- Carries a drone's two main power plugs under the rear of its frame, where the battery leads are plugged in by hand from behind.
- Two per year.
- Datum: on the frame's flat underside, midway between two M3 bolts at x = ±56.
- Plugs: two XT90 male halves, section 21 x 10 mm with two corners cut, 20 mm long. They lie level, mouths to the rear, centred at x = ±36. The cut corners face −x on both, so that the poles can't be swapped.
- 5 mm leads leave forward. Fingers need room round each mating half.
- A water filler pipe crosses beneath, 35 mm under the frame.
- Load: the firm push and pull of mating, many times a season, on one plug at a time.
- It must insulate; up to 90 A passes for a climb. Rain and splashes.

The piece has to insulate and to hold a keyed shape, which powder-printed PA12 does without tools or supports.

Each plug sits in a pocket that copies its section with 0.2 mm to spare on every side for epoxy. The pocket goes right through, so the plug can be set and the leads soldered from the front. The holder is 16 mm long, so a 20 mm plug stands out 2 mm at each end and its mating half closes fully. The cut corners are printed in, so a plug whose mouth is at the proper end can't be glued in with its poles swapped. The pocket also takes a plug turned end for end, though, and the holder bolts on either way round. So before gluing, look into both mouths with the ears uppermost: the cut corners must be on the right. If they are on the left, put the plugs in from the other side.

At least 2.8 mm of nylon surrounds each pocket. The holder hangs 17 mm below the frame, well clear of the pipe. Between the plugs I leave only a bridge 4 mm thick, which saves mass and gives fingers 45 mm of room. The bridge runs out to rounded ears for the two M3 bolts, so a pull on one plug is shared by both.

The model, in OpenSCAD:

```openscad
// Socket holder.

$fn = 96;

eps = 0.01;
M3_CLEAR = 3.4;
BOND = 0.2;  // glue gap: on the diameter of a machined seat, on each side of a printed one
XT90 = [21, 10, 11];
SOCKETS_X = 36;
SOCKETS_BOLT_X = 56;
SOCKETS_DROP = 9;
SOCKETS_L = 16;
SOCKETS_H = SOCKETS_DROP + XT90[1] / 2 + 3;
PLATE_W = 12;
PLATE_T = 4;

// Section of an XT plug: the two corners at its minus pole (+x) are cut, so that it fits one way only.
module keyed(size, inset = 0) {
    w = size[0] / 2 - inset;
    t = size[1] / 2 - inset;
    polygon([[-w, -t], [w - t / 2, -t], [w, -t / 2], [w, t / 2], [w - t / 2, t], [-w, t]]);
}

module socket_place(side) {
    translate([side * SOCKETS_X, SOCKETS_L / 2 + 2, -SOCKETS_DROP])
        rotate([90, 0, 0])
            rotate([0, 0, 180])
                children();
}

module bolt_places() {
    for (side = [-1, 1])
        translate([side * SOCKETS_BOLT_X, 0])
            children();
}

module holder() {
    difference() {
        union() {
            translate([-(2 * SOCKETS_X + XT90[0] + 6) / 2, -SOCKETS_L / 2, -SOCKETS_H])
                cube([2 * SOCKETS_X + XT90[0] + 6, SOCKETS_L, SOCKETS_H]);
            translate([0, 0, -PLATE_T])
                linear_extrude(PLATE_T)
                    difference() {
                        hull()
                            bolt_places() circle(d = PLATE_W);
                        bolt_places() circle(d = M3_CLEAR);
                    }
        }
        for (side = [-1, 1])
            socket_place(side)
                linear_extrude(SOCKETS_L + 4)
                    keyed(XT90, -BOND);
        translate([-(2 * SOCKETS_X - XT90[0] - 6) / 2, -SOCKETS_L / 2 - eps, -PLATE_T - 20])
            cube([2 * SOCKETS_X - XT90[0] - 6, SOCKETS_L + 2 * eps, 20]);
    }
}

holder();
```
